Two lead batteries of 29 kg each stand side by side in a steel tray under a trolley's deck. Together they are 350 mm wide and 353 mm long, with straight sides from the floor up, and this part keeps the pair from sliding toward one tray wall, with about 0.2 mm of play. That wall's inner face is 189 mm from the pair's middle, and the bend at its foot has an inside radius of 3 mm. A sideways jolt of 1 g puts 570 N on the part; the air is damp, and two are needed a year.

The batteries end 175 mm from the middle and the tray's bend begins at 186, so 11 mm of flat floor is left for a stop. A 10 mm square bar fits there: with 0.2 mm of play it ends at 185.2, just short of the bend, and lies flat.

It is 300 mm long, which supports most of the 353 mm side and leaves about 26 mm free at each end for welding. The 570 N spread over 10 × 300 mm presses on the battery cases with only 0.19 MPa.

Mild steel welds to the tray and is powder-coated with it. Sawing to length is the only work, since nothing here needs a hole or a machined face.

The model, in CadQuery:

```python
"""Battery stop. The origin is the bar's own middle, 180.2 mm from the battery pair's middle and 5 mm above the tray's floor."""

import cadquery as cq

BATTERY_STOP = (10, 300)


def make_battery_stop():
    side, length = BATTERY_STOP
    return cq.Workplane("XY").box(side, length, side)


result = make_battery_stop()
```
